Front plate of a small servo motor: it bolts to the machine and holds the front bearing. Datum: shaft axis and mounting face, z toward the motor.

What it must fit:
- Machine: pilot 40 j6, 2.5 mm high; four M5 screws on a 63 mm circle at 45°, heads on the motor side.
- A 25 mm pulley hub must reach z 0 through the pilot.
- Bearing 28 x 8 mm, from z 2.2 to 10.2, kept from moving either way. It carries 180 N radially and is pushed forward with 70 N.
- Stator housing: 55 mm square, its corners cut away for the M5 heads (where x and y both pass 16.8 mm, up to z 48.5), joint at z 9, bore 46 mm; M3 threads at (±13.6, ±23.3); a fixed 2.5 mm dowel at (24.3, 14) standing out 3 mm. The joint must keep dust out.
- The winding begins at z 13.5.

Nothing may stand proud of the mounting face outside the pilot. Yearly need: 6,000.

Pockets and many holes at 6,000 a year justify a die casting in A380, with the faces, fits and screw holes machined afterwards.

The bore is 26 mm at the pilot, so a 25 mm hub passes, and opens to 28 mm at z 2.2. The 1 mm step stops the bearing in front; a groove for a 28 mm bore circlip holds it behind. The hub round the bearing is 34 mm across, a 3 mm wall.

A 46 mm spigot, 4 mm long with 0.03 mm of play, centres the plate in the housing and carries a groove for a 1 mm O-ring. It ends at z 13, clear of the winding. The M3 heads sit in 3.5 mm deep counterbores, 0.5 mm below the mounting face. The dowel's hole is 2.6 mm, so the plate slips on by hand.

Four pockets behind and four in the mounting face keep the casting's walls even. The M5 holes are 5.8 mm, with 9 mm spot faces 0.3 mm deep for the heads.

The model, in CadQuery:

```python
"""Flange."""

from math import cos, radians, sin, tan
import cadquery as cq

SIDE, CORNER_R = 55, 4
FLANGE_T = 9
LEAD_IN, STOCK = 0.5, 0.5  # chamfer on bores and spigots; machining stock on castings
DRAFT_OUT = 1
CAST_R = 0.8  # inside corners of castings
CLEARANCE = {2.5: 2.9, 3: 3.4}
DRILL_POINT, MOUTH = 140, 0.2  # carbide drills; chamfer on the mouth of the dowel's hole
SPIGOT_L, SPIGOT_PLAY = 4, 0.03
FRONT_FIT_D = 46
SEAL_GROOVE_W = 1.3
SEAL_GROOVE_DEPTH = 0.75
SEAL_LAND = 1.2
DOWEL_DEPTH = 3.6
DOWEL_FREE_D = 2.6
FRONT_DOWEL = (24.3, 14)
PILOT_D, PILOT_H = 40, 2.5
BOLT_CIRCLE, MOUNT_HOLE_D = 63, 5.8
SPOT_FACE_D, SPOT_FACE_DEPTH, MOUNT_CHAMFER = 9, 0.3, 0.4
OPENING_D = 26  # a hub of up to 25 passes it to the shaft's shoulder
HUB_D, FLANGE_RING_D, POCKETS, POCKET_ARC, POCKET_FLOOR_AT = 34, 41.5, 4, 70, 2
FLANGE_SCREWS = [(x, y) for x in (-13.6, 13.6) for y in (-23.3, 23.3)]
HEAD_BORE_D = 6
HEAD_BORE_DEPTH = 3.5
FACE_POCKET_R, FACE_POCKET_W, FACE_POCKET_DEPTH, FACE_POCKET_ARCS = 23.6, 3.2, 6.5, (94, 34)
FACE_CORES, FACE_CORE_D, FACE_CORE_DEPTH = [(x, y) for x in (-24, 24) for y in (-16, 16)], 3.5, 3.5
FRONT_BEARING, FRONT_BEARING_AT = (12, 28, 8), 2.2  # bore, outside, width
FRONT_BEARING_END = FRONT_BEARING_AT + FRONT_BEARING[2]
BORE_GROOVE_D = 29.4
BORE_GROOVE_W = 1.3


def polar(r, angle):
    return r * cos(radians(angle)), r * sin(radians(angle))


def slope(angle):
    return tan(radians(angle))


MOUNT_HOLES = [polar(BOLT_CIRCLE / 2, 45 + 90 * k) for k in range(4)]


def revolved(outline, angle=360, axis_x=0):
    """The body of revolution of an (r, z) outline, about the upright axis at axis_x."""
    return cq.Workplane("XZ").polyline(outline).close().revolve(angle, (axis_x, 0, 0), (axis_x, 1, 0))


def arc_pocket(r, start, arc, width, mouth, floor, taper):
    """A drafted slot along an arc about the origin, from z = mouth to a floor with rounded corners."""
    wide = width / 2
    narrow = wide - abs(floor - mouth) * slope(taper)
    middle = revolved([(r - wide, mouth), (r + wide, mouth), (r + narrow, floor), (r - narrow, floor)], arc)
    first_end = revolved([(r, mouth), (r - wide, mouth), (r - narrow, floor), (r, floor)], 180, r)
    last_end = revolved([(r, mouth), (r + wide, mouth), (r + narrow, floor), (r, floor)], 180, r)
    pocket = middle.union(first_end).union(last_end.rotate((0, 0, 0), (0, 0, 1), arc))
    return pocket.edges(">Z" if floor > mouth else "<Z").fillet(CAST_R).rotate((0, 0, 0), (0, 0, 1), start)


def facing(z, way):
    """The workplane at z whose normal points up (1) or down (-1)."""
    return cq.Workplane(cq.Plane((0, 0, z), (1, 0, 0), (0, 0, way)))


def spigot_outline(fit_d, z):
    """(r, z) from a spigot's root to its tip, with the O-ring groove and the lead-in."""
    r, root = (fit_d - SPIGOT_PLAY) / 2, fit_d / 2 - SEAL_GROOVE_DEPTH
    steps = [(r, 0), (r, SEAL_LAND), (root, SEAL_LAND), (root, SEAL_LAND + SEAL_GROOVE_W), (r, SEAL_LAND + SEAL_GROOVE_W),
             (r, SPIGOT_L - LEAD_IN), (r - LEAD_IN, SPIGOT_L)]
    return [(radius, z + along) for radius, along in steps]


def flange_bore():
    """(r, z) of the turned bore, from the hub's face by the bearing's shoulder to the pilot's face."""
    seat, opening, hub = FRONT_BEARING[1] / 2, OPENING_D / 2, FLANGE_T + SPIGOT_L
    groove, groove_end = BORE_GROOVE_D / 2, FRONT_BEARING_END + BORE_GROOVE_W
    return [(seat + LEAD_IN, hub), (seat, hub - LEAD_IN), (seat, groove_end), (groove, groove_end),
            (groove, FRONT_BEARING_END), (seat, FRONT_BEARING_END), (seat, FRONT_BEARING_AT), (opening, FRONT_BEARING_AT),
            (opening, LEAD_IN - PILOT_H), (opening + LEAD_IN, -PILOT_H)]


front, hub_face = -PILOT_H, FLANGE_T + SPIGOT_L

# the plate's draft starts at the parting line, which lies in the machining stock
trim = STOCK * slope(DRAFT_OUT)
outline = cq.Sketch().rect(SIDE - 2 * trim, SIDE - 2 * trim).vertices().fillet(CORNER_R - trim)
flange = facing(FLANGE_T, -1).placeSketch(outline).extrude(FLANGE_T, taper=DRAFT_OUT)

# pilot and spigot
flange = flange.union(
    revolved([(0, front), (PILOT_D / 2 - LEAD_IN, front), (PILOT_D / 2, front + LEAD_IN), (PILOT_D / 2, 0),
              *spigot_outline(FRONT_FIT_D, FLANGE_T), (0, hub_face)])
)

# pockets between the hub and the spigot, with ribs between them
pocket_w = (FLANGE_RING_D - HUB_D) / 2
for k in range(POCKETS):
    flange = flange.cut(
        arc_pocket(HUB_D / 2 + pocket_w / 2, k * 360 / POCKETS - POCKET_ARC / 2, POCKET_ARC, pocket_w,
                   hub_face + STOCK, POCKET_FLOOR_AT, 3)
    )

# the mounting face is cored between the flange screws
for angle, arc in zip(range(0, 360, 90), 2 * FACE_POCKET_ARCS):
    flange = flange.cut(
        arc_pocket(FACE_POCKET_R, angle - arc / 2, arc, FACE_POCKET_W, -STOCK, FACE_POCKET_DEPTH - STOCK, 4)
    )

core = cq.Solid.makeCone(FACE_CORE_D / 2 - 0.25, FACE_CORE_D / 2 - 0.5, FACE_CORE_DEPTH + STOCK)
flange = flange.cut(facing(-STOCK, 1).pushPoints(FACE_CORES).eachpoint(lambda loc: core.moved(loc), True))

# bearing seat and opening
flange = flange.cut(revolved([(0, hub_face), *flange_bore(), (0, front)]))

# mounting holes, with spot faces
flange = (
    flange.copyWorkplane(facing(FLANGE_T, 1))
    .pushPoints(MOUNT_HOLES)
    .cboreHole(MOUNT_HOLE_D, SPOT_FACE_D, SPOT_FACE_DEPTH)
)
flange = (
    flange.edges("%CIRCLE")
    .filter(lambda e: abs(e.radius() - MOUNT_HOLE_D / 2) < 0.001 and e.Center().z > FLANGE_T / 2)
    .chamfer(MOUNT_CHAMFER)
)

# flange screws, with their heads in the mounting face
flange = (
    flange.copyWorkplane(facing(0, -1))
    .pushPoints(FLANGE_SCREWS)
    .cboreHole(CLEARANCE[3], HEAD_BORE_D, HEAD_BORE_DEPTH)
)

# dowel's hole with a chamfered mouth and the drill's point
r = DOWEL_FREE_D / 2
dowel_hole = revolved([(0, 0), (r + MOUTH, 0), (r, -MOUTH), (r, -DOWEL_DEPTH), (0, -DOWEL_DEPTH - r / slope(DRILL_POINT / 2))])
flange = flange.cut(dowel_hole.translate((*FRONT_DOWEL, FLANGE_T)))

result = flange
```
